At the top of a scissor car jack, this piece joins the two upper arms and carries the pad under the car. The arms are 36 mm wide over their walls and pivot on 10 mm pins, 34 mm apart. Their ends sweep a 20.3 mm radius about the pins, and they hang between 5.5° and 83.5° below horizontal. The pad's underside lies 35 mm above the pins. It has a 47 × 35 mm steel plate in it and is held by two M5 screws, 31 mm apart along the line between the pins, which reach 5 mm below that face. The car weighs on it with 2,000 kg, and each arm, then 28° or more below horizontal, pushes back with up to 21 kN. It gets wet and salty. Yearly need: 100,000.

An inverted U does all of this in one pressing: its walls take the pins and its roof takes the pad. It is made from 4 mm S355 in a progressive die and powder coated.

The walls are 36.8 mm apart inside, 0.4 mm clear of the arms on each side. Each 10.3 mm hole carries 10.5 kN on 10 × 4 mm, or 262 MPa, below the steel's yield of 355 MPa. The walls end 9.5 mm below the pins. The arms press inward and upward, so the loaded metal lies between and above the holes, where there is plenty.

The roof's underside is 31 mm above the pins, well clear of the arm ends. It is 55 mm long. Two collars drawn downward lengthen the M5 threads to 4.8 mm, so the pad needs no loose nuts inside the U. The lower corners of the walls are rounded.

The model, in CadQuery:

```python
"""Saddle."""

import cadquery as cq

PIVOT_X = 17
PLAY = 0.4  # between painted walls
PIN_HOLE = 10.3
UPPER_Y = 18
SADDLE_T, SADDLE_BEND = 4, 3.2
SADDLE_L, SADDLE_TOP, SADDLE_SKIRT, SADDLE_CORNER, SADDLE_Y = 55, 35, 9.5, 4, UPPER_Y + PLAY + SADDLE_T
RECESS_X = 15.5
PAD_SCREW_D = 5
PAD_COLLAR_H = 0.8

channel = (
    cq.Workplane("XY", origin=(0, 0, -SADDLE_SKIRT))
    .box(SADDLE_L, 2 * (SADDLE_Y - SADDLE_T), SADDLE_SKIRT + SADDLE_TOP - SADDLE_T, centered=(True, True, False))
    .edges("|X and >Z")
    .fillet(SADDLE_BEND)
)
pin_holes = (
    cq.Workplane("XZ")
    .rarray(2 * PIVOT_X, 1, 2, 1)
    .circle(PIN_HOLE / 2)
    .extrude(SADDLE_Y + 1, both=True)
)
# tapped collars for the pad
collars = (
    cq.Workplane("XY", origin=(0, 0, SADDLE_TOP))
    .rarray(2 * RECESS_X, 1, 2, 1)
    .circle((PAD_SCREW_D + SADDLE_T) / 2)
    .extrude(-(SADDLE_T + PAD_COLLAR_H))
)

saddle = (
    cq.Workplane("XY", origin=(0, 0, -SADDLE_SKIRT))
    .box(SADDLE_L, 2 * SADDLE_Y, SADDLE_SKIRT + SADDLE_TOP, centered=(True, True, False))
    .edges("|X and >Z")
    .fillet(SADDLE_BEND + SADDLE_T)
    .cut(channel)
    .edges("|Y and <Z")
    .fillet(SADDLE_CORNER)
    .cut(pin_holes)
    .union(collars)
    .faces(">Z")
    .workplane(origin=(0, 0, SADDLE_TOP))
    .rarray(2 * RECESS_X, 1, 2, 1)
    .hole(PAD_SCREW_D)
)

result = saddle
```
